Two short gear shafts in a robot's wrist each need a holder that goes in with its shaft as one cartridge. Two a robot, 800 a year, all alike.

Measure from the bevel gear's apex, outward. The bevel's 25 mm hub runs in a needle cup of 32 × 12 mm, from 36 to 48. The 15 mm shaft runs in one of 21 × 12 mm, from 69 to 81. A thrust bearing and shim, up to 32 mm in diameter, need a flat face at 52.6. A spur gear turns from 82 on.

The housing has a 48 mm bore from 60 to 78, and opens to 96 mm or more beyond. At one place the holder's inner end, from 40 to 58, is also the journal for a 45 mm needle bearing on which the wrist swings, with up to 6 kN. At the other it enters a 45 mm bore, whose mouth lies in the floor of the 48 mm bore, at 60. Fluid grease.

Needles running straight on the outside decide the material: 16MnCr5, case-hardened and ground. The same hard, round surface fits the plain 45 mm bore at the second place, so one piece serves both.

Outside there are three steps. The nose, from 34 to 60.5, is ground to 45 h6 and drawn in the middle of that, at 44.992 mm. The needles want a journal of at least 44.984 mm; a looser slip fit, at 44.96 mm, would be 0.024 mm too thin. At 45 h6 the nose still slides into a 45 H7 bore. Next comes 48.08 mm, a press fit in the housing's 48 mm bore. A 56 mm flange stops on the housing at 78 and so sets the depth. It ends at 81.8, 0.2 mm clear of the spur gear. At the second place the 48 mm bore has its floor at 60. A step from 60 on would meet it with no gap, and might touch before the flange does. The 48.08 mm step therefore begins at 60.5, so that only the flange stops.

Inside, a 32 mm bore takes the larger needle cup, thrust bearing and shim, down to a shoulder at 52.6. From there a 21 mm bore takes the smaller cup. The cups' middles are 33 mm apart and steady a shaft that has a gear overhung at each end.

In a plain corner at 52.6, turning and grinding would leave a radius, and the shim, as wide as the bore, would ride up on it. The 32 mm bore therefore has a relief groove against the shoulder: 32.6 mm in diameter, 1.5 mm wide, with a corner radius of 0.2 mm at most. That keeps the face flat out to 32.2 mm.

The nose keeps a wall of 6.5 mm, and of 6.2 mm at the relief groove. The 6 kN acts only about 11.5 mm from the press fit, so bending is slight.

The model, in CadQuery:

```python
"""Bearing sleeve."""

import cadquery as cq

LEAD_IN = 0.5
TIGHT = 0.02
JOURNAL_PLAY = 0.008  # the middle of h6 at 45

THRUST, SHIM, END_PLAY = 4, 0.5, 0.1  # a needle thrust bearing with its washers; each bevel's shim, picked from 0.3 to 0.7 to set its mesh
CHEEK_Y = (-104, -60)
CHEEK_FLOOR = -78
BEVEL_HUB = 48
THRUST_FACE = BEVEL_HUB + END_PLAY + THRUST + SHIM

STEP = 0.5 - CHEEK_Y[1]  # clear of the floor in the second place's bore, so that only the flange stops


def cylinder(d, low, high):
    return cq.Workplane("XY", origin=(0, 0, low)).circle(d / 2).extrude(high - low)


def make_bearing_sleeve():
    journal = cylinder(45 - JOURNAL_PLAY, 34, STEP).faces("<Z").edges().chamfer(LEAD_IN)
    seat = cylinder(48 + 4 * TIGHT, STEP, -CHEEK_FLOOR).faces("<Z").edges().chamfer(LEAD_IN)
    flange = cylinder(56, -CHEEK_FLOOR, 81.8).edges("%CIRCLE").chamfer(LEAD_IN)
    relief = cylinder(2 * 16.3, THRUST_FACE - 1.5, THRUST_FACE).edges("%CIRCLE").fillet(0.2)  # lets the shim lie flat

    holder = (
        journal.union(seat).union(flange)
        .faces("<Z").workplane().cboreHole(21, 32, THRUST_FACE - 34)
    )
    # both ends of the narrow bore, then the mouth of the wide one
    holder = holder.edges(cq.selectors.RadiusNthSelector(0)).chamfer(LEAD_IN)
    holder = holder.faces("<Z").edges(cq.selectors.RadiusNthSelector(0)).chamfer(LEAD_IN)
    return holder.cut(relief)


result = make_bearing_sleeve()
```
